An operator in gloves sets and jogs a welding machine from a hand-held box, and this is the box's front. It closes a sheet-metal tray 196 x 232 mm outside and is held by four M4 screws, 88 mm either side of the middle and 54 mm above and below it; the same screws hold 10 mm spacers of a guard rail. It carries three snap-in meters (front 72 x 36 mm, opening 68 x 33), a setting dial of 16 mm with a 12 mm neck for each, ten 17 mm jog buttons with 12 mm necks, and a 28 mm stop button with a 16 mm neck. Plan for 30 a year.

The layout follows the hand: readings on the left, buttons on the right. The meters stand in a column 35 mm left of the middle, 61 mm apart. That leaves 25 mm between their fronts, just enough for each 16 mm dial to sit under its own meter with 4.5 mm free above and below.

The jog buttons form two columns of five, 30 mm apart both ways, so 13 mm remain between them for a gloved finger. The stop button lies alone below them, about 18 mm clear of the nearest one. The meters' fronts end 12 mm short of the guard's spacers.

The plate is 2 mm DC01, the full size of the tray, with 3 mm corners. It is stiff enough for the buttons, and the meters' catches snap behind it. Every feature is a plain opening in a flat sheet, so it is laser-cut and powder-coated, with no bending.

The model, in FreeCAD:

```python
"""Pendant face."""

import FreeCAD as App
import Part
from FreeCAD import Vector

CLEAR = {3: 3.4, 4: 4.5, 5: 5.5, 6: 6.6, 8: 9, 10: 11, 12: 13.5, 16: 18}


def corners(x, y, centre=(0, 0)):
    return [(centre[0] + a * x, centre[1] + b * y) for a in (-1, 1) for b in (-1, 1)]


PANEL_T = 2
PENDANT = (196, 232, 41.5)
PENDANT_POSTS = corners(88, 54)
METER_CUTOUT = (68, 33)
METERS = [(-35, 70 - 61 * k) for k in range(3)]
DIALS = [(u, v - 30.5) for u, v in METERS]
PENDANT_BUTTONS, PENDANT_STOP = [(u, 75 - 30 * k) for u in (33, 63) for k in range(5)], (55, -85)
SMALL_HOLE = 12.2
GLAND_HOLE = 16.2


def plate(size, centre=(0, 0)):
    corner = Vector(centre[0] - size[0] / 2, centre[1] - size[1] / 2, 0)
    return Part.makeBox(size[0], size[1], PANEL_T, corner)


def holes(points, diameter):
    return [Part.makeCylinder(diameter / 2, PANEL_T, Vector(x, y, 0)) for x, y in points]


face = plate(PENDANT)
face = face.makeFillet(3, [e for e in face.Edges if e.BoundBox.ZLength > PANEL_T / 2])

cuts = [plate(METER_CUTOUT, centre) for centre in METERS]
cuts += holes(DIALS + PENDANT_BUTTONS, SMALL_HOLE)
cuts += holes([PENDANT_STOP], GLAND_HOLE)
cuts += holes(PENDANT_POSTS, CLEAR[4])

result = face.cut(cuts)
Part.show(result)
```
